- Silver trim on top of each rotor pod of a toy drone. It also hides six 3.9 mm holes in the pod's roof, centred 6.65 mm from the rotor axis.
- Datum: rotor axis, at the pod's flat top; z up, mm.
- The flat top is 19.2 across. It has two 1.8 mm holes at (0, ±6.6), through a roof 1.05 thick.
- A gear spins inside the pod, its upper face at z -3.7.
- The rotor's stem, 5.3 in diameter, spins on the axis from z 0.4 upward; the wider hub begins at z 3.8.
- No load beyond handling, vibration and crashes.
- Four to a drone, 800,000 a year.

To hide the holes, the ring must cover everything from 4.7 to 8.6 mm off the axis. I make it 18 mm outside and 8.7 mm inside at its foot, so it overlaps them by 0.4 mm at the outer edge and 0.35 mm at the inner one, and still stays within the flat. Higher up the bore narrows to 8.63 mm, which leaves 1.66 mm round the spinning stem.

At 1.05 mm thick its top is 2.75 mm below the hub. The upper edges are rounded, 0.4 mm outside and 0.3 mm inside.

It is an ABS moulding, sprayed silver. Two pegs of 1.72 mm go into the 1.8 mm holes, which leaves room for glue, and stop the ring from turning. They reach 1.6 mm down: through the roof, but 2.1 mm short of the gear. The bore narrows upward so that the ring stays on the core when the mould opens: the pin that forms it rises from the core as far as the rounding, and the ring shrinks onto that pin. With a bore that widens upward the pin would have to stand in the upper half and could keep the ring there; two short pegs can't be trusted to hold it on the core.

The model, in CadQuery:

```python
"""Pod ring."""

import cadquery as cq

RING_D, RING_BORE, RING_THICK, RING_PEGS = 18, 8.6, 1.05, [(0, -6.6), (0, 6.6)]
PEG_D = 1.8
GLUE_GAP = 0.08


# the bore narrows upward, so that its pin rises from the core and the ring stays on it
ring = (
    cq.Workplane("XZ")
    .polyline([
        (RING_BORE / 2 + 0.05, 0),
        (RING_D / 2, 0),
        (RING_D / 2 - 0.05, RING_THICK),
        (RING_BORE / 2, RING_THICK),
    ])
    .close()
    .revolve(360, (0, 0, 0), (0, 1, 0))
)
ring = ring.faces(">Z").edges(cq.selectors.RadiusNthSelector(-1)).fillet(0.4)
ring = ring.faces(">Z").edges(cq.selectors.RadiusNthSelector(0)).fillet(0.3)

pegs = (
    cq.Workplane("XY")
    .workplane(offset=-1.6)
    .pushPoints(RING_PEGS)
    .circle((PEG_D - GLUE_GAP) / 2)
    .extrude(1.6 + 0.2)
)

result = ring.union(pegs)
```
